Needed: 3,000 a year of the metal insert for a clamping knob, two to a machine. The knob runs along a fixed stud and presses a vise jaw shut.

- Stud: M8, reaching 17 to 23.5 mm past the thrust washer, depending on the jaw's position.
- Thrust washer: 16 mm outside, 8.4 mm inside. The insert turns against it under load.
- Hand torque 2 N·m, which gives about 1,250 N of clamping force.
- A plastic wing handle is moulded onto the outer end afterwards. Its neck is 22 mm in diameter and keeps at least 21 mm over its first 29 mm; beyond that it narrows quickly.
- Next to the washer, an arm passes 13.5 mm above the stud's axis, and the plate below is 14.5 mm away.
- It must be possible to free a stuck knob with a spanner.
- Chips and oily hands.

Thread wear and quantity both point to free-cutting steel, turned from hexagon bar and blackened.

The end at the washer stays a hexagon, 22 mm across flats and 9 mm long. It covers the whole 16 mm washer, takes a spanner and matches the handle's 22 mm neck. Its corners reach 12.7 mm from the axis, so they pass under the arm with 0.8 mm to spare.

The rest is a 14 mm shank, 29 mm long, which fills the straight part of the neck and leaves about 4 mm of plastic round it. The torque loads the joint with 2 × 2,000 / (π × 14² × 29) = 0.22 MPa, which is little, provided that the shank is knurled before moulding.

The M8 thread is 27 mm deep, so the stud never reaches its end, even with the jaw fully closed. The hole is blind, which keeps plastic out of the thread during moulding.

The part in CadQuery (millimetres):

```python
"""Knob core. Z = 0 is the step between hexagon and shank; the washer bears at Z = -9, and the handle's end points up."""

import math
import cadquery as cq

PITCH = 1.25
CORE_AF = 22
CORE_HEX = 9
CORE_D = 14
CORE_L = 29

CORE_THREAD = (8, 27)  # diameter and depth
# Diameter and full depth of the drill that goes first.
CORE_DRILL = (6.8, CORE_THREAD[1] + 3 * PITCH)

shank = (
    cq.Workplane("XY")
    .circle(CORE_D / 2)
    .extrude(CORE_L)
    .faces(">Z")
    .edges()
    .chamfer(0.5)
)

d, depth = CORE_THREAD
drill_d, drill_depth = CORE_DRILL
bore = (
    cq.Workplane("XZ", origin=(0, 0, -CORE_HEX))
    .polyline([
        (0, 0),
        (d / 2, 0),
        (d / 2, depth),
        (drill_d / 2, depth),
        (drill_d / 2, drill_depth),
        (0, drill_depth + 0.18 * drill_d),
    ])
    .close()
    .revolve(360, (0, 0, 0), (0, 1, 0))
)

core = (
    cq.Workplane("XY")
    .polygon(6, CORE_AF / math.cos(math.pi / 6))
    .extrude(-CORE_HEX)
    .union(shank)
    .cut(bore)
)

result = core
```
